Four telescopic booms are each raised by a cylinder that pushes on two lugs under the boom's outer tube. This part lies between lugs and tube, and keeps the thin wall from being pushed in.

- Tube: 300 mm wide, wall 12 mm, corner radius 24 mm, so its flat underside is 252 mm wide.
- Heavier pair of booms: lugs 40 mm thick, 142 mm apart and 745 mm long. The cylinder pushes with up to 422 kN, nearly along the boom, 145 mm below the lugs' upper edge. Up to 73 kN of it points into the wall.
- Lighter pair: lugs 25 mm thick, 72 mm apart and 1,040 mm long, with up to 258 kN.
- One part should serve all four booms.
- The load reverses whenever a boom is set down. Outdoor and tunnel use.
- Yearly need: 24.

The lugs stand inside the tube's side walls: 53 mm from wall middle to lug middle on the heavy booms, and 95 mm on the light ones. Without a doubler the 12 mm underside alone would have to carry the push across that distance.

A 10 mm plate of S355, 250 mm wide, reaches the edges of the flat, so its long welds lie close to the side walls and hand the force to them. At 1,200 mm it runs about 225 mm past each end of the short lugs and 80 mm past the long ones. The lugs' ends, where the push peaks, therefore never stand on the bare wall.

Corners of 60 mm radius let the weld run round without a stop at a sharp point. It is a plain cut plate with no holes, the same for all four booms.

The part in build123d (millimetres):

```python
"""Doubler."""

import re
from functools import cache
from build123d import *

DOUBLER = (1200, 250, 10)
S355 = "structural steel S355"
WHITE = "#f1efe6 paint"
pieces = {}


def listed(function, entry):
    name = re.sub(r" m(\d)", r" M\1", function.__name__[5:].replace("_", " ").capitalize())
    pieces[name] = entry
    return cache(function)


def made(material=S355, finish=WHITE):
    return lambda function: listed(function, {"folder": function.__name__[5:], "material": material, "finish": finish})


@made()
def make_doubler():
    """Spreads a lift cylinder's force to the side walls of its boom"""
    with BuildPart() as part:
        with BuildSketch():
            RectangleRounded(*DOUBLER[:2], 60)
        extrude(amount=DOUBLER[2])
    return part.part


result = make_doubler()
```
